This roller presses solder wire of 0.6 to 1.0 mm against a driven roller of 19.6 mm diameter; a sprung arm carries it, and a stop keeps the axes at least 20 mm apart. Along its axis, from the feeder's side plate, the arm ends at 4.3 mm, but its 6.8 mm boss runs on to 10 mm; a gear, 4 wide with a 14 mm bore and 20 mm pitch circle, sits from 5.5 to 9.5 mm; the wire crosses at 13.5 mm; and two ball bearings, 11 mm outside and 5 wide, stand on a fixed pin at 10 to 15 and 22 to 27 mm. The arm presses with 17 N, the equal gear on the driven roller turns this one at up to 50 rpm, and flux dust is present. Yearly need: 300.

Equal gears mean both rims must have one diameter, or they would scrub the wire; so this rim is 19.6 mm as well. At the stop the rims are then 0.4 mm apart, less than the thinnest wire, so 0.6 mm wire is still gripped.

It is turned from C45, which stands up to the wire's rubbing, and blackened. The rim runs from 10 to 17 mm, with the wire in its middle. That point is only 1 mm from the middle of the first bearing, which therefore takes nearly all of the 17 N.

The gear is pressed on a seat of 14.03 mm, against a shoulder. Under it the bore is opened to 11.2 mm, and both bearing seats lie beyond the gear, so the press fit doesn't close them. The seats are 6 µm tight on the outer rings. Between them a 9.5 mm bore leaves a shoulder for each bearing. Past the rim the body steps down to 16 mm and then tapers to 14 mm.

The model, in CadQuery:

```python
"""Pinch roller. Both bearing seats lie beyond the gear, so that its press fit doesn't close them."""

import cadquery as cq

IDLER_L = 17
WHEEL_BORE = 9.5
BEARING_GRIP = 0.006
GEAR_W = 4
GEAR_X = 5.5
GEAR_BORE = 14
ROLLER_D = 19.6
PINCH_X = GEAR_X + GEAR_W + 0.5


def turned(*profile):
    """Revolves corners given as diameter and z."""
    half = [(d / 2, z) for d, z in profile]
    return cq.Workplane("XZ").polyline(half).close().revolve(360, (0, 0, 0), (0, 1, 0))


def roller_rim():
    """From the gear's seat, knurled and 0.03 tight, over the rim that grips the wire."""
    seat, step = GEAR_BORE + 0.03, GEAR_X + GEAR_W
    return [(GEAR_BORE - 0.5, GEAR_X - 0.2), (seat, GEAR_X + 0.3), (seat, step), (17, step), (17, step + 0.5), (ROLLER_D, step + 0.5), (ROLLER_D, 17)]


end, seat = PINCH_X + IDLER_L, 11 - BEARING_GRIP
roller = turned(*roller_rim(), (16, 17), (16, 21), (14, end), (11.6, end), (seat, end - 0.3), (seat, end - 5), (WHEEL_BORE, end - 5),
                (WHEEL_BORE, PINCH_X + 5), (seat, PINCH_X + 5), (seat, PINCH_X), (11.2, PINCH_X - 0.4), (11.2, GEAR_X - 0.2))

result = roller
```
